Each end of a suit's drives turns on a ball, and this part joins that ball to the drive's eye. Per year: 240.

Take the ball's centre as datum. The socket is a 12 mm sphere. Its mouth is 11.2 mm across at 2.2 mm above the centre, and its top face lies at 3 mm. The part must swing at least 35° from the socket's axis without touching that face. The eye's near face is 12 mm above the centre. An M4 screw comes through the eye and reaches up to 10 mm beyond that face. The drive pushes and pulls at right angles to the screw, up to 86 N, and the force passes through the ball's centre. A technician has to tighten and undo the screw with the ball already captive in its socket. Dry indoor use, against a plastic socket.

With the ball captive, there is nothing to hold while the screw turns. That is why a collar stands under the eye, 8 mm across, with two flats for a 7 mm spanner.

The ball is 11.9 mm, for 0.1 mm of play in its seat. Between ball and collar the neck is only 6 mm thick, so it reaches 39° before it meets the socket's mouth. The collar starts 7.5 mm up and still clears the top face there.

The M4 thread runs from the shoulder down to the ball's centre, deeper than the screw, and its drill goes right through. This leaves 1 mm of wall in the neck. At the collar's foot 86 N × 7.5 mm = 0.65 N m, and a 6 mm tube with a 4 mm bore has 17 mm³ of section modulus. That gives 38 MPa, easy for 7075-T6. It is turned from bar in two set-ups, the flats are milled, and it is anodised black.

CAD program (CadQuery, mm):

```python
"""Ball stud."""

import cadquery as cq

BALL_D = 12
BALL_PLAY = 0.1
BALL_NECK_D = 6
BALL_SHOULDER = 12
BALL_THREAD_L = 12
BALL_COLLAR_D, BALL_COLLAR_L, BALL_COLLAR_FLATS = 8, 4.5, 7  # a 7 mm spanner holds the ball while its screw is turned
PIVOT_D = 4
PIVOT_PITCH = 0.7

collar = (
    cq.Workplane("XY", origin=(0, 0, BALL_SHOULDER))
    .circle(BALL_COLLAR_D / 2)
    .extrude(-BALL_COLLAR_L)
    .intersect(cq.Workplane("XY").box(2 * BALL_COLLAR_D, BALL_COLLAR_FLATS, 3 * BALL_SHOULDER))
)

result = (
    cq.Workplane("XY")
    .sphere((BALL_D - BALL_PLAY) / 2)
    .union(cq.Workplane("XY").circle(BALL_NECK_D / 2).extrude(BALL_SHOULDER))
    .union(collar)
    .faces(">Z")
    .workplane(origin=(0, 0, BALL_SHOULDER))
    .cboreHole(PIVOT_D - PIVOT_PITCH, PIVOT_D, BALL_THREAD_L)
)
```
